The base carries a 5.5 kg resist pump on a cabinet wall. Datum: wall z = 0, y up, x = 0 midway between the filter dock's pivots; mm.

- Wall screws M5, heads 8.5: x = 2.5 ± 20 at y -66.6; x = 2.5 ± 29 at y 159.4. The pump lifts off without removing them.
- M3 threads standing on the base, at (x, y): head pillars (-24, 14), (-24, 88), (29, 14), (16, 88); air manifold (-19, 114), (31, 114); hose stand (-34.5, 108), (-34.5, 131); board carrier (42.2, 26), (42.2, 68).
- Driver board standoffs: x ± 26, y -50 and -22.
- Dock pivots, M4: y -24, z 23.5, between cheeks whose inner faces are x ± 42.5; 31 N along y.
- Front cover: M3 from both sides at y -54.5, z 18.
- Side panels: inner faces x -46.5 and 51.5; M3 at y 123, z 7.5.
- Dry cabinet, occasional solvent drips. 1,500 a year.

Everything hangs from one piece, so I fold it from a single 2 mm sheet of 304, which withstands solvent drips. Laser cutting and four bends need no dedicated tool at 1,500 a year.

Two front walls, 46 high, carry the pivots. Their outer faces at x ± 41 leave 1.5 to each dock cheek. The pivot load runs along the walls' planes, where the sheet is stiff. Behind them, flanges 11.5 high stand at the side panels' inner faces. Walls and flanges lie on different lines, so 6 mm separates them in y and each bends alone.

The lower slots are open at the edge and the upper holes are keyholes: the pump is hooked over fixed screws and lifted off again. The weight is 5.5 × 9.81 = 54 N. The ten M3 holes in the floor are countersunk from below, 1.45 deep, so that no head stands against the wall.

The part in CadQuery (millimetres):

```python
"""Base."""

import math
import cadquery as cq

CLEAR = {2: 2.2, 2.5: 2.9, 3: 3.4, 4: 4.3, 5: 5.3}
SINK_D = 6.3
HEAD_X = 2.5
HEAD_W = 98
LEFT, RIGHT = HEAD_X - HEAD_W / 2, HEAD_X + HEAD_W / 2
FRAME_T = 2
FOOT_Y, FOOT_HALF, TAIL_Y = -71, 38.5, 165
SLOT_PITCH, SLOT_W, SLOT_Y = 40, 5.8, -66.5
KEY_PITCH, KEY_D, KEY_Y, KEY_L = 58, 9.5, 154, 5
WALL_HALF, WALL_Y0, WALL_Y1, WALL_H = 41, -61, -5, 46
RAIL_Y0, RAIL_Y1, RAIL_H = 1, 144, 11.5
REAR_LOW = (123, 7.5)
BOX_SCREW = (-54.5, 18)
PIVOT = (-24, 23.5)
PILLARS = [(-24, 14), (-24, 88), (29, 14), (16, 88)]  # the last stands further in, clear of a sensor between the pump's head and the base
MANIFOLD_X0 = -29
MANIFOLD_X1 = 41
MANIFOLD_Y1 = 121
STATION_PITCH = 10
LINE_Y = MANIFOLD_Y1 - 7
MANIFOLD_SCREWS = [(x, LINE_Y) for x in (MANIFOLD_X0 + STATION_PITCH, MANIFOLD_X1 - STATION_PITCH)]
STAND_X = -42
STAND_SCREWS = [(STAND_X + 7.5, y) for y in (108, 131)]
CARRIER_X = 34
CARRIER_Y0 = 16
CARRIER_Y1 = 78
DRIVER_AT = (0, -36)
DRIVER_HOLES = [(u, v) for u in (-26, 26) for v in (-14, 14)]
DRIVER_SCREWS = [(DRIVER_AT[0] + u, DRIVER_AT[1] + v) for u, v in DRIVER_HOLES]
CARRIER_SCREWS = [(CARRIER_X + 8.2, y) for y in (CARRIER_Y0 + 10, CARRIER_Y1 - 10)]
BASE_SCREWS = PILLARS + MANIFOLD_SCREWS + STAND_SCREWS + CARRIER_SCREWS
CLINCH_D = 4.2
PIVOT_CLINCH_D = 5.4


def patch(u0, u1, v0, v1):
    """A rectangle of sheet by its edges."""
    return cq.Workplane("XY", origin=(u0, v0, 0)).box(u1 - u0, v1 - v0, FRAME_T, centered=False)


def flange(side, y0, y1, t, height):
    """A square bend and its leg, on the right. side is the outer face of the leg."""
    k = math.sqrt(0.5)
    return (
        cq.Workplane("XZ", origin=(side, y0, 0))
        .moveTo(-2 * t, 0)
        .threePointArc((2 * t * (k - 1), 2 * t * (1 - k)), (0, 2 * t))
        .lineTo(0, height)
        .lineTo(-t, height)
        .lineTo(-t, 2 * t)
        .threePointArc((t * (k - 2), t * (2 - k)), (-2 * t, t))
        .close()
        .extrude(-(y1 - y0))
        .edges("|X and >Z")
        .fillet(1.5)
    )


t = FRAME_T
neck, left, right = WALL_HALF - 2 * t, LEFT + 2 * t, RIGHT - 2 * t

base = (
    patch(-FOOT_HALF, FOOT_HALF, FOOT_Y, WALL_Y0 - t).edges("|Z").fillet(1)
    .union(patch(-neck, neck, SLOT_Y, RAIL_Y0))
    .union(patch(left, right, RAIL_Y0, KEY_Y))
    .union(patch(LEFT + t, RIGHT - t, RAIL_Y1 + t, TAIL_Y).edges("|Z").fillet(1.5))
)

slots = (
    cq.Workplane("XY")
    .pushPoints([(HEAD_X + s * SLOT_PITCH / 2, FOOT_Y) for s in (-1, 1)])
    .slot2D(2 * (SLOT_Y - FOOT_Y) + SLOT_W, SLOT_W, 90)
    .extrude(t)
)
slot_reach = SLOT_PITCH / 2 + SLOT_W
base = (
    base.cut(slots)
    .edges("|Z")
    .edges(cq.selectors.BoxSelector((HEAD_X - slot_reach, FOOT_Y - 1, -1), (HEAD_X + slot_reach, FOOT_Y + 1, t + 1)))
    .fillet(1.5)
)

# keyholes for M5
keyholes = (
    cq.Workplane("XY")
    .pushPoints([(HEAD_X + s * KEY_PITCH / 2, KEY_Y) for s in (-1, 1)])
    .circle(KEY_D / 2)
    .extrude(t)
    .pushPoints([(HEAD_X + s * KEY_PITCH / 2, KEY_Y + KEY_L / 2) for s in (-1, 1)])
    .slot2D(KEY_L + SLOT_W, SLOT_W, 90)
    .extrude(t)
)
driver_holes = cq.Workplane("XY").pushPoints(DRIVER_SCREWS).circle(CLINCH_D / 2).extrude(t)
base = base.cut(keyholes).cut(driver_holes)

wall = (
    flange(WALL_HALF, WALL_Y0, WALL_Y1, t, WALL_H)
    .faces(">X")
    .workplane(origin=(0, 0, 0))
    .pushPoints([BOX_SCREW])
    .cskHole(CLEAR[3], SINK_D, 90, depth=t)
    .pushPoints([PIVOT])
    .hole(PIVOT_CLINCH_D, t)
)
rail = (
    flange(RIGHT, RAIL_Y0, RAIL_Y1, t, RAIL_H)
    .faces(">X")
    .workplane(origin=(0, 0, 0))
    .pushPoints([REAR_LOW])
    .hole(3, t)
)
base = (
    base.union(wall)
    .union(wall.mirror("YZ"))
    .union(rail)
    .union(rail.mirror("YZ", (HEAD_X, 0, 0)))
)

# countersunk from below, where the workplane's y runs toward -Y
result = (
    base.faces("<Z")
    .workplane(origin=(0, 0, 0))
    .pushPoints([(x, -y) for x, y in BASE_SCREWS])
    .cskHole(CLEAR[3], SINK_D, 90, depth=t)
)
```
